A drone's sensor locks by a 30° twist. This slider keeps it from turning back and takes up the shake. Datum: the coupling's axis and the top of the 6 mm bracket under it, in mm.

It runs fore and aft in a channel 10.4 wide and 5.7 high that ends 29.3 ahead. A spring 4 across, 18 long when free and 13 as fitted, pushes it forward from a seat 0.7 behind the axis, at mid-height. A slot in the bracket, 8.1 wide, from 14 to 6 ahead of the axis, lets it reach down.

The sensor's ring, inner radius 11, lies from 10 to 16 below the datum when home. Its bore has a chamfer of 1 x 45° at the top. Its notch narrows forward at 10° a side and is 5.3 wide at 13.2 ahead, with 0.3 of play on one flank. Entering, the plain ring must push the slider back unaided.

A finger pushes it 3 to release. The sensor may be wrenched with 1 N m. 60 a year.

One piece does three jobs: push button, ramp and wedge. It is milled from 6061-T6 and anodised, since thin plastic would wear at the wedge.

The slider is 10 x 5.5 mm and 29.5 long, so its front stands 3.2 mm out of the channel, enough for the 3 mm push. A finger 8 mm wide goes down through the slot. Below the bracket it narrows to a wedge with the notch's 10° flanks. The spring drives this forward, which turns the lugs against their stops and removes the play.

The finger's lower front is cut back by 2.9 mm at 25° from upright. With no sensor in, the spring drives the finger 0.8 mm further, to the slot's front end. The tip's front edge then lies 11.1 to 11.5 mm from the axis, outside the ring's 11 mm bore but inside the 12 mm mouth of its chamfer. So the rising ring first moves the tip back with its chamfer, then slides up the ramp and pushes the latch back.

A 1 N m wrench puts 1 / 0.011 = 91 N on the wedge. At its neck that is 0.45 N m over 23 mm³, 20 MPa. The spring sits in a 4.2 mm bore, 9.3 deep, which keeps it straight.

CAD program (CadQuery, mm):

```python
"""Payload latch."""

import math
import cadquery as cq

SPRING_D = 4
MOUNT_T = 6
LOWER_MOUNT_Z = 194
OCTAGON_H = 16
OCTAGON_Z = LOWER_MOUNT_Z - OCTAGON_H
LEDGE_T = 6
LUG_Z = OCTAGON_Z + LEDGE_T
LATCH_W = 10
LATCH_H = 5.5
LATCH_FRONT = -32.5
LATCH_REAR = -3
FINGER_OUT = -13.2
FINGER_IN = -9
FINGER_W = 8
LATCH_SPRING_FLOOR = -12.3
FINGER_TIP, FINGER_LEAD, FINGER_RAMP, FINGER_R = LUG_Z + 0.3, 2.9, 25, 1.6  # the ramp's angle is from upright
WEDGE_W = 5
WEDGE_ANGLE = 10
WEDGE_TOP = 192


def wedge(nose, play=0):
    """The plan of the finger's end, from a place along y; play widens it on the side that bears no load."""
    def half(y):
        return WEDGE_W / 2 + (y - FINGER_OUT) * math.tan(math.radians(WEDGE_ANGLE))
    return [(-half(nose), nose), (half(nose) + play, nose), (half(FINGER_IN) + play, FINGER_IN), (-half(FINGER_IN), FINGER_IN)]


LATCH_Z = LOWER_MOUNT_Z + MOUNT_T
RAMP_H = FINGER_LEAD / math.tan(math.radians(FINGER_RAMP))

tip, shoulder = FINGER_TIP - LATCH_Z, WEDGE_TOP - LATCH_Z

finger = (
    cq.Workplane("XY", origin=(0, FINGER_OUT, tip))
    .box(FINGER_W, FINGER_IN - FINGER_OUT, -tip, centered=(True, False, False))
    .edges("|Z")
    .fillet(FINGER_R)
)
around_wedge = (
    cq.Workplane("XY", origin=(0, 0, tip))
    .circle(-LATCH_FRONT)
    .polyline(wedge(FINGER_OUT))
    .close()
    .extrude(shoulder - tip)
)
ramp = (
    cq.Workplane("YZ")
    .polyline([(FINGER_OUT, tip), (FINGER_OUT + FINGER_LEAD, tip), (FINGER_OUT, tip + RAMP_H)])
    .close()
    .extrude(LATCH_W, both=True)
)
spring_hole = (
    cq.Workplane("XZ", origin=(0, LATCH_REAR, LATCH_H / 2))
    .circle((SPRING_D + 0.2) / 2)
    .extrude(LATCH_REAR - LATCH_SPRING_FLOOR)
)

latch = (
    cq.Workplane("XY", origin=(0, LATCH_FRONT, 0))
    .box(LATCH_W, LATCH_REAR - LATCH_FRONT, LATCH_H, centered=(True, False, False))
    .union(finger)
    .cut(around_wedge)
    .cut(ramp)
    .cut(spring_hole)
)

result = latch
```
